- The visible front of a toy robot's right forearm and closed fist, including the thumb.
- Datum: elbow centre on the seam with the rear half; z up the forearm.
- It turns on the upper arm's 6 mm trunnions, which reach 8.8 mm to each side. The knuckle between them is 17 mm across and 10.6 mm wide, with a rubber ring of 1.5 mm cord on each side.
- The arm may not bend backwards past straight. The upper arm offers a lug, 9 mm wide and 11 mm in radius, whose front face lies 35° forward of straight down.
- Rear half: screw tubes stand 1.2 mm past the seam at z −19 and z −45 (the lower 0.5 mm outward), with 5 mm sockets.
- Load: a child pushes the thumb's tip back with 30 N, 62 mm below the elbow.
- Quantity: 100,000 a year.

Pushing the thumb back drives this half against the upper arm's lug with 30 × 62 = 1.9 N m, which is 190 N at about 10 mm radius. The stop is therefore a wall set at the lug's own 35°, so the two meet flat, with three 1.2 mm ribs bracing it within the lug's width. The pressure is 9.5 MPa.

ABS suits the knocks and takes thread-forming screws. The half is injection moulded with 1.7 mm walls and leaves the mould forwards. Two 4.8 mm bosses start at the seam and fit the rear half's sockets, so they also locate the halves.

The trunnions lie in half-round bearings of 6.2 mm, open at the seam. The cheeks round them squeeze the rubber rings by about a quarter for friction.

The thumb is a rounded spindle, up to 12 mm thick, merged into the front of the fist. A shallow wrist plate completes the front. The shell's hollow runs on into both, and into the fingers beside the thumb. Left solid in front of the hollow, the thumb would be up to 4.8 mm thick there, the plate 3.9 mm and the fingers about 4 mm, against walls of 1.7 mm; they would sink on the visible face and slow the moulding. Cored from behind, the plate and the fingers keep 1.7 mm. The thumb keeps about 2 mm, as its room is faceted, and 1.7 mm or more under its 1.3 mm deep crease. The lower boss and its pilot hole run on to the thumb's wall.

CAD program (CadQuery, mm):

```python
"""Right forearm front."""

import math
import cadquery as cq

WALL = 1.7
DRAFT = 1.0
PIN_DRAFT = 0.6
RIB = 1.2
PLAY = 0.2
LEAD_IN = 0.3
PILOT_D = 1.8
BOSS_D = 4.8
RAMP = 1.6
RING_RAMP = 0.5
KNUCKLE_R = 8.5
KNUCKLE_HALF = 5.3
TRUNNION_R, TRUNNION_END = 3, 8.8
LUG_R, LUG_W, LUG_SWEEP = 11, 9, 35  # the stop lug: a sector before the seam
CHEEK_X = KNUCKLE_HALF + 1  # with their draft, the cheeks squeeze each ring by a quarter
GAUNTLET = [(-11, 0, 2), (-9, 4, 4.5), (11, 4, 4.5), (11, 0, 4.5), (-11.8, 5, -2), (-11.8, 5, -20), (11, 7, -2), (11, 7, -20)]
GAUNTLET_PLATE = [(5, 13.5, -8.3), (5, 13.5, -18)]
WRIST = [(-9, 4, -15), (-8.5, 4, -37), (10, 5, -15), (10, 5, -37), (-5, 9.5, -15), (5, 9.5, -15), (-5, 9.3, -37), (5, 9.3, -37)]
WRIST_PLATE = [(3.8, 11.6, -21.5), (3.8, 11.6, -38), (5.5, 9, -21), (5.5, 9, -38)]  # it ends inside the cuff, so that their hollows meet
CUFF = [(-10.5, 5, 0), (10.5, 6.5, 0), (-5, 13, 0), (5, 13, 0)]
CUFF_Z = (-34.5, -40.5)
CUFF_SEAM = (-32, -40)
SHIELD = [(13.5, 8.3, 0.5), (13, 8.3, -44), (19.8, 2.5, -4), (19.8, 2.5, -37), (17, 0, 3), (9, 4, 3), (8, 7, -40), (14, 0, -45.5), (4.5, 6, 0.5), (4.5, 6.5, -39)]
FIST = [(7.3, 5, -32), (8, 5, -51), (3.5, 5, -62), (-4, 5, -66), (-9, 4, -60.5), (-5, 5, -32), (4, 9.5, -33), (4, 9.5, -51), (1, 9, -58), (-3, 9, -61), (-3, 9.5, -33)]
FINGERS = [(-10.3, 5, -52.5), (-10.5, 5, -59.5), (-4, 8, -62), (-3, 8, -51), (-7, 7.5, -53), (-7.5, 7.5, -59)]
FINGER_ROOT = [(0, 8, -51), (0, 8, -57)]  # inside the fist; it opens the fingers' hollow into the fist's
THUMB = ((1.8, 6.5, -39.5), (-3, 6.3, -62), 6)  # root, tip, radius; a plain spindle
THUMB_CREASE = [(1.5, 11.3, -52), (0.4, 9.8, -56.4), (-0.3, 9.8, -55.7), (-5, 9.2, -58.8), (-4.6, 9.2, -59.6)]
THUMB_ROOM = [(0.1, 1.4), (0.17, 2.9), (0.24, 3.6), (0.32, 4.05), (0.55, 4.15), (0.64, 3.8), (0.72, 3.2), (0.85, 1.45)]  # (share of the thumb's length, radius), a wall behind its skin
POD_BARREL = (9.5, 16, -55, 4)  # from, to, bottom, top
POD_DEPTH = 3
POD_CLAMPS, POD_CLAMP_H, POD_LUG_X = (-11, -37.5), 8.5, 23.5
MUZZLE = [(9.3, -51), (17.3, -51), (16.3, -62.5), (9.8, -62.5)]
FOREARM_SCREWS = [(0, -19, 0), (0.5, -45, 0)]


def sin(angle):
    return math.sin(math.radians(angle))


def cos(angle):
    return math.cos(math.radians(angle))


def tan(angle):
    return math.tan(math.radians(angle))


def dot(a, b):
    return sum(p * q for p, q in zip(a, b))


def flipped(points):
    return [(-p[0], *p[1:]) for p in points]


def both(points):
    """The points and their mirror images; of an outline, in order round it."""
    return list(points) + [p for p in flipped(points)[::-1] if p[0]]


def raised(outline, depth):
    """An outline's corners at a depth."""
    return [(a, depth, z) for a, z in outline]


def rectangle(a0, a1, z0, z1):
    return [(a0, z0), (a1, z0), (a1, z1), (a0, z1)]


def triples(items):
    for i, p in enumerate(items):
        for j, q in enumerate(items[i + 1:], i + 1):
            for r in items[j + 1:]:
                yield p, q, r


def facet_planes(points, draft):
    """The planes (normal, distance) of the facets stretched over corner points, each with its draft."""
    corners, planes = sorted({*points, *((a, 0, z) for a, _, z in points)}), {}
    for p, q, r in triples(corners):
        u, v = ([b - a for a, b in zip(p, other)] for other in (q, r))
        normal = [u[i - 2] * v[i - 1] - u[i - 1] * v[i - 2] for i in range(3)]
        size = math.hypot(*normal)
        if size < 1e-6:
            continue
        for way in (1, -1):
            n = [way * c / size for c in normal]
            reach = dot(n, p)
            if n[1] > -0.5 and all(dot(n, c) < reach + 1e-6 for c in corners):
                if n[1] < sin(draft):
                    pivot = min((c for c in points if dot(n, c) > reach - 1e-6), key=lambda c: c[1])
                    level = math.hypot(n[0], n[2])
                    n = [n[0] / level * cos(draft), sin(draft), n[2] / level * cos(draft)]
                    reach = dot(n, pivot)
                planes[tuple(round(c, 5) for c in n)] = (n, reach)
    return list(planes.values())


def facets(points, inset, draft):
    """The outlines of a faceted body's sides, as (across, depth, up)."""
    planes = [(n, reach - inset) for n, reach in facet_planes(points, draft)] + [((0, -1, 0), 0)]
    loops = []
    for normal, reach in planes:
        sheet = cq.Plane(cq.Vector(*normal) * reach, normal=cq.Vector(*normal))
        loop = [sheet.toWorldCoords((600 * u, 600 * v)).toTuple() for u, v in rectangle(-1, 1, -1, 1)]
        for n, limit in planes:
            kept = []
            for p, q in zip(loop, loop[1:] + loop[:1]):
                s, t = dot(n, p) - limit, dot(n, q) - limit
                kept += [p] * (s < 1e-8)
                if min(s, t) < -1e-8 and max(s, t) > 1e-8:
                    kept.append(tuple(a + (b - a) * s / (s - t) for a, b in zip(p, q)))
            loop = kept
        loop = [p for p, q in zip(loop, loop[1:] + loop[:1]) if math.dist(p, q) > 1e-6]
        if len(loop) > 2:
            loops.append(loop)
    return loops


def sewn(loops):
    wires = [cq.Wire.makePolygon([cq.Vector(*p) for p in loop], close=True) for loop in loops]
    shell = cq.Shell.makeShell([cq.Face.makeFromWires(wire) for wire in wires])
    return cq.Workplane(obj=cq.Solid.makeSolid(shell))


def block(points, inset=0.0, draft=DRAFT):
    """A faceted, drafted body that stands on the seam and reaches the corner points; with inset, the room in it."""
    return sewn([[(a, -d, z) for a, d, z in loop] for loop in facets(points, inset, draft)])


def bar(a0, a1, z0, z1, depth):
    """A drafted box from the seam out to a depth."""
    return block(raised(rectangle(a0, a1, z0, z1), depth))


def recess(points, top=45, draft=DRAFT, inset=0.0):
    """A drafted pocket that comes from outside, down to the corner points; a negative inset widens it."""
    loops = facets([(a, top - d, z) for a, d, z in points], inset, draft)
    return sewn([[(a, d - top, z) for a, d, z in loop] for loop in loops])


def rib(a0, a1, z0, z1, depth):
    """A rib that comes from the shell's wall and ends at a depth."""
    return recess(raised(rectangle(a0, a1, z0, z1), depth), draft=PIN_DRAFT)


def within(features, form):
    """Bosses and ribs, cut off in the middle of the wall."""
    return cq.Workplane().newObject([s for feature in features for s in feature.intersect(form).solids().vals()])


def screw_bosses(screws):
    """Bosses with a pilot hole for thread-forming screws."""
    r, p, grow = BOSS_D / 2, PILOT_D / 2 + 0.05, 30 * tan(PIN_DRAFT)
    return [
        cq.Workplane("XY", origin=(a, 0, z))
        .polyline([(p, -m - LEAD_IN), (p + LEAD_IN, -m), (r, -m), (r + grow, -m - 30), (p - grow, -m - 30)])
        .close()
        .revolve(360, (0, 0, 0), (0, 1, 0))
        for a, z, m in screws
    ]


def forearm_form(inset=0.0):
    cuff = [(a, d, z) for a, d, _ in CUFF for z in (CUFF_SEAM if d < 10 else CUFF_Z)]
    barrel = raised(rectangle(*POD_BARREL), POD_DEPTH)
    bodies = [GAUNTLET + both(GAUNTLET_PLATE), WRIST, cuff, SHIELD, FIST, barrel, raised(MUZZLE, POD_DEPTH + 0.8)]
    rooms = []
    if inset:  # the hollow runs on into the wrist plate, the fingers and the thumb
        bodies += [both(WRIST_PLATE), FINGERS + FINGER_ROOT]
        rooms = [thumb_room(inset)]
    parts = [block(points, inset) for points in bodies] + rooms
    return cq.Workplane().newObject([part.val() for part in parts]).combine(clean=False)


def thumb():
    """A rounded thumb that lies on the front of the fist."""
    root, tip, r = THUMB
    a, b = (cq.Vector(x, -d, z) for x, d, z in (root, tip))
    axis, length = (b - a).normalized(), (b - a).Length
    normal = cq.Vector(0, 1, 0).cross(axis)
    return (
        cq.Workplane(cq.Plane(a, axis.cross(normal), normal))
        .spline([(0, 0), (0.75 * r, 0.12 * length), (r, 0.4 * length), (0.72 * r, 0.82 * length), (0, length)])
        .close()
        .revolve(360, (0, 0, 0), (0, 1, 0))
    )


def thumb_room(inset):
    """The room behind the thumb's skin, drafted and open toward the seam; it keeps clear of the crease too."""
    root, tip, _ = THUMB
    points = []
    for share, r in THUMB_ROOM:
        a, d, z = (p + (q - p) * share for p, q in zip(root, tip))
        points += [(a + r * sin(angle), d + r * cos(angle), z) for angle in range(-72, 73, 36)]
    return block(points, inset - WALL).cut(recess(THUMB_CREASE, 14, 20, -inset))


def elbow_socket():
    r = TRUNNION_R + PLAY / 2
    opening = bar(-CHEEK_X, CHEEK_X, -KNUCKLE_R, 8, KNUCKLE_R + 0.9)
    lead_in = block(both([(x, d, z) for x, d in ((CHEEK_X + 0.1 + RING_RAMP, 0), (CHEEK_X + 0.1, RAMP)) for z in (-TRUNNION_R - 2, 7)]))
    bearing = (
        cq.Workplane("XZ")
        .polyline([(-TRUNNION_END - 0.6, 0), (-TRUNNION_END - 0.5, r), (TRUNNION_END + 0.5, r), (TRUNNION_END + 0.6, 0)])
        .close()
        .revolve(180, (0, 0, 0), (1, 0, 0))
    )
    return [opening, lead_in, bearing]


def forearm():
    """The front half of the left forearm with its fist and pod; the origin is the middle of the elbow."""
    arm = (
        forearm_form()
        .union(block(FINGERS))
        .union(block(both(WRIST_PLATE)))
        .union(thumb().cut(recess(THUMB_CREASE, 14, 20)))
    )
    for z in POD_CLAMPS:
        arm = arm.union(bar(POD_BARREL[1] - 1, POD_LUG_X, z + 0.5, z + POD_CLAMP_H - 0.3, 1.6))
    arm = arm.cut(forearm_form(WALL))

    # cheeks for the trunnions, and the elbow's stops
    middle = forearm_form(WALL / 2)
    inside = [rib(way * (CHEEK_X - 0.3), way * (CHEEK_X + thick), -TRUNNION_R - 3, 8, 0) for way, thick in ((1, 4.4), (-1, 5))]
    inside += screw_bosses(FOREARM_SCREWS)
    arm = arm.union(within(inside, middle))
    for room in elbow_socket():
        arm = arm.cut(room)
    face = [(r * sin(LUG_SWEEP), -r * cos(LUG_SWEEP)) for r in (KNUCKLE_R + 0.3, LUG_R + 1)]
    brace = [face[0], (face[0][0] + 6 * cos(LUG_SWEEP), face[0][1] + 6 * sin(LUG_SWEEP)), (face[0][0] + 1, face[0][1] - 1)]
    stops = [recess([(a, d, z) for a in (-12, 12) for d, z in face], draft=PIN_DRAFT)]
    stops += [recess([(a + t, d, z) for t in (RIB / 2, -RIB / 2) for d, z in brace], draft=PIN_DRAFT) for a in (-LUG_W / 3, 0, LUG_W / 3)]
    return arm.union(within(stops, middle))


result = forearm().mirror("YZ")
```
